A racing quadcopter's pilot sets the camera's upward tilt by hand before a race. This piece holds the camera on the floor inside the craft's nose.

Datum: the floor, under the camera's tilt axis; x aft.

- Camera: body 14 mm wide, 14 mm high and 9 mm long, 3.5 g, with an M2 thread in each side at its middle. Tilt axis 11.5 mm above the floor; tilt 0 to 35 degrees, clamped by M2 x 4 hexagon screws that a 4 mm spanner reaches from above.
- Floor: 2 mm thick, with 3.3 mm holes at y ±12 for 2.9 x 9.5 mm tapping screws from below.
- Room: the flat floor ends 3.7 mm ahead and 17.9 mm to each side, with 5.6 mm corner radii. A circuit board starts 6 mm behind. The lid is 25 mm up.
- Full thrust loads the camera with 0.13 N; hard landings add more.
- 60 °C in storage; 50 needed yearly.

With so light a camera, room and access settle the shape, not strength. Two 2 mm cheeks stand 14 mm apart and are pinched against the camera by its side screws. Each screw passes 2 mm of cheek and leaves 2 mm for the camera's thread.

The camera's corners swing on a radius of √(4.5² + 7²) = 8.3 mm, which leaves 3.2 mm under them. The foot is 2 mm thick, so it clears them at any tilt.

The fixing screws need depth, and the foot cannot give it. A boss outside each cheek does: it is 7.8 mm high and takes the 7.5 mm of screw that comes through the floor. Its top stays below the camera screws' heads, so the spanner can turn.

The piece is 7 mm fore and aft, with rounded ends that fit the floor's corners. It is printed in PETG standing on its foot, which puts the bosses and cheeks upright and needs no support.

CAD program (FreeCAD, mm):

```python
"""Camera bracket. Two cheeks on a thin foot, with a screw boss outside each"""

import FreeCAD as App
import Part
from FreeCAD import Vector

FLOOR = 2
TAPPING_PILOT = 2.3
M2_CLEAR = 2.4
CAMERA_Z = 13.5
CAMERA_W = 14
CHEEK_T, BRACKET_L, BRACKET_FOOT, BRACKET_BOSS = 2, 7, 2, 7.8
BRACKET_SCREW_Y = 12

pivot = CAMERA_Z - FLOOR
r = BRACKET_L / 2
half_w = CAMERA_W / 2 + CHEEK_T

# cheeks, round about the pivot
a = Vector(-r, -half_w, 0)
b = Vector(r, -half_w, 0)
c = Vector(r, -half_w, pivot)
d = Vector(-r, -half_w, pivot)
profile = Part.Wire([
    Part.makeLine(a, b),
    Part.makeLine(b, c),
    Part.Arc(c, Vector(0, -half_w, pivot + r), d).toShape(),
    Part.makeLine(d, a),
])
cheeks = Part.Face(profile).extrude(Vector(0, 2 * half_w, 0))
cheeks = cheeks.cut(Part.makeCylinder(
    M2_CLEAR / 2, 2 * half_w + 2, Vector(0, -half_w - 1, pivot), Vector(0, 1, 0)))

# foot and screw bosses
a = Vector(r, -BRACKET_SCREW_Y, 0)
b = Vector(r, BRACKET_SCREW_Y, 0)
c = Vector(-r, BRACKET_SCREW_Y, 0)
d = Vector(-r, -BRACKET_SCREW_Y, 0)
slot = Part.Wire([
    Part.makeLine(a, b),
    Part.Arc(b, Vector(0, BRACKET_SCREW_Y + r, 0), c).toShape(),
    Part.makeLine(c, d),
    Part.Arc(d, Vector(0, -BRACKET_SCREW_Y - r, 0), a).toShape(),
])
bosses = Part.Face(slot).extrude(Vector(0, 0, BRACKET_BOSS))
for y in (-BRACKET_SCREW_Y, BRACKET_SCREW_Y):
    bosses = bosses.cut(Part.makeCylinder(
        TAPPING_PILOT / 2, BRACKET_BOSS + 2, Vector(0, y, -1)))

bracket = cheeks.fuse(bosses).removeSplitter()

# room for the camera between the cheeks
gap = Part.makeBox(2 * BRACKET_L, CAMERA_W, 2 * pivot,
                   Vector(-BRACKET_L, -CAMERA_W / 2, BRACKET_FOOT))
gap = gap.makeFillet(1, [e for e in gap.Edges if e.BoundBox.XLength > BRACKET_L])

result = bracket.cut(gap).removeSplitter()
Part.show(result)
```
